A network card's controller gives off 8.3 W and may reach 105 °C in 45 °C air. Design the piece that carries this heat to the air of a small fan mounted on it.

Datum: the controller's centre, z up from the board; x points away from the card's ports.

- Chip: contact face 15 square at z 1.7, with a soft pad 0.4 thick when squeezed.
- Hold-down: four pins, 3.6 across, on a 42 square, with springs 4.6 across that push down with 23 N in all.
- Fan: 37 across and 8.3 high with its mount, blowing toward the board. The mount reaches to radius 18.5 and takes M1.6 screws at radius 16, at 45°, 180° and 315°.
- Room: x -35.5 to 51, y -28 to 27, z up to 14.47.
- Mass at most 35 g.
- 20,000 a year, at low cost.

The mass limit rules out copper: a base of 69 x 50 x 2 mm alone would weigh 62 g, against 19 g in aluminium. I take 6063, extruded, so that all thirteen fins come with the section. Sawing, cross-cutting, milling and drilling do the rest.

The fan can't stand on top. Above the pad and a 2 mm base only 10.4 mm is left, and the fan needs 8.3. It sits in a 39 mm pocket, with 1 mm of air round its blades, and the fins end level with it, 8.3 mm above the base.

The fins taper from 1.4 to 0.8 mm at 2.85 mm pitch, with round roots and tips for the die. Eleven cross cuts, 2 mm wide, let air leave sideways too.

The fin field is 35.6 mm wide. That leaves a bare ledge of 7.2 mm on each side, where the pins pass through 3.8 mm holes and the springs sit. The 2 mm base gives the M1.6 screws more than five turns of thread.

The part in CadQuery (millimetres):

```python
"""Heat sink. Its underside is at z = 0 here, which is z 2.1 in the brief; x and y are the brief's."""

from math import cos, radians, sin
import cadquery as cq

SINK_L = 69
SINK_W = 50
SINK_H = 10.3
SINK_BASE = 2
FINS, FIN_PITCH, FIN_ROOT, FIN_TIP, FIN_FILLET = 13, 2.85, 1.4, 0.8, 0.6
CUTS, CUT_PITCH, CUT_W, POCKET_D = 11, 6, 2, 39
PIN_SQUARE = 42
PIN_HOLE = 3.8
BASE_LEGS = (45, 180, 315)
BASE_SCREW_R = 16
FAN_THREAD = 1.6


def polar(r, angle):
    return r * cos(radians(angle)), r * sin(radians(angle))


PIN_PLACES = [(x * PIN_SQUARE / 2, y * PIN_SQUARE / 2) for x in (-1, 1) for y in (-1, 1)]
FAN_SCREWS = [polar(BASE_SCREW_R, a) for a in BASE_LEGS]


def sink_section():
    """The extrusion: a base with tapered fins."""
    corners = [(-SINK_W / 2, 0), (SINK_W / 2, 0), (SINK_W / 2, SINK_BASE)]
    for y in [((FINS - 1) / 2 - k) * FIN_PITCH for k in range(FINS)]:
        tip = FIN_TIP / 2
        corners += [(y + FIN_ROOT / 2, SINK_BASE), (y + tip, SINK_H), (y - tip, SINK_H), (y - FIN_ROOT / 2, SINK_BASE)]
    return [*corners, (-SINK_W / 2, SINK_BASE)]


# the fins' roots, without the outer edges of the base
fin_span = FINS * FIN_PITCH / 2
fin_roots = cq.selectors.BoxSelector(
    (-SINK_L, -fin_span, SINK_BASE - 0.1), (SINK_L, fin_span, SINK_BASE + 0.1)
)

sink = (
    cq.Workplane("YZ")
    .workplane(offset=-SINK_L / 2)
    .polyline(sink_section())
    .close()
    .extrude(SINK_L)
    .edges("|X")
    .edges(fin_roots)
    .fillet(FIN_FILLET)
    .edges("|X and >Z")
    .fillet(FIN_TIP / 2 - 0.05)
)

# cross cuts and the fan's pocket
base_top = cq.Workplane("XY", origin=(0, 0, SINK_BASE))
cross_cuts = base_top.rarray(CUT_PITCH, 1, CUTS, 1).rect(CUT_W, SINK_W).extrude(SINK_H)
pocket = cq.Workplane("XY", origin=(0, 0, SINK_BASE)).circle(POCKET_D / 2).extrude(SINK_H)
sink = sink.cut(cross_cuts).cut(pocket)

for places, d in ((PIN_PLACES, PIN_HOLE), (FAN_SCREWS, FAN_THREAD)):
    sink = sink.cut(cq.Workplane("XY").pushPoints(places).circle(d / 2).extrude(SINK_H))

result = sink
```
